- Spins liquid into droplets under a drone's rotor.
- Datum: the shoulder on the motor's shaft, which points down. Below it the shaft is 6 mm across with a flat 2.5 mm from the axis, for 7.7 mm; an M5 thread follows.
- A fixed ring of teeth hangs around the shaft, between 35.6 and 37.8 mm radius, ending 3 mm below the shoulder. Liquid must leave the part just under these teeth.
- Liquid drops onto the part from above, near the shaft.
- Up to 14,000 rpm; 0.05 N m, 0.12 at peak.
- Pesticides and liquid fertilizer; often removed for cleaning.
- Quantity: 80,000 a year.

The teeth set the diameter: at 76 mm the disc's rim lies right under them, 2 mm below their ends. At 14,000 rpm the rim moves at 56 m/s. Stress at the bore is roughly 0.84 × 1,360 × 56² = 3.6 MPa, which is low for PA6-GF30, so a light moulding will do.

The disc is 3 mm thick, with a 12 mm boss that makes the hub 8 mm long. The hub is 0.3 mm longer than the shaft's flatted part, so a nut clamps it against the shoulder. The D-shaped bore, 6.1 mm with its flat at 2.55 mm, carries the torque and slips off for cleaning.

Eighteen low ribs, 2.5 mm high, drag the liquid round on its way out. They stop at 33 mm radius, 2.6 mm inside the teeth. Ribs, boss and bore all draw along the axis.

The model, in CadQuery:

```python
"""Atomizer disc. The shaft's shoulder, on which the hub's top bears, lies at z = -263; z points up."""

import math

import cadquery as cq

HEAD_R = 38
SPRAY_Z = -271


def level(z):
    return cq.Workplane("XY", origin=(0, 0, z))


def d_shape(plane, d, flat):
    half = math.sqrt((d / 2) ** 2 - flat**2)
    return plane.moveTo(flat, half).threePointArc((-d / 2, 0), (flat, -half)).close()


z = SPRAY_Z
piece = (
    cq.Workplane("XZ")
    .polyline([(0, z), (HEAD_R, z), (HEAD_R - 0.1, z + 3), (6, z + 3), (5.8, z + 8), (0, z + 8)])
    .close()
    .revolve(360, (0, 0, 0), (0, 1, 0))
)
ribs = (
    level(z + 3)
    .polarArray((13 + HEAD_R - 5) / 2, 0, 360, 18)
    .rect(HEAD_R - 5 - 13, 1.4)
    .extrude(2.5, taper=2)
)
piece = piece.union(ribs).cut(d_shape(level(z), 6.1, 2.55).extrude(8))

result = piece
```
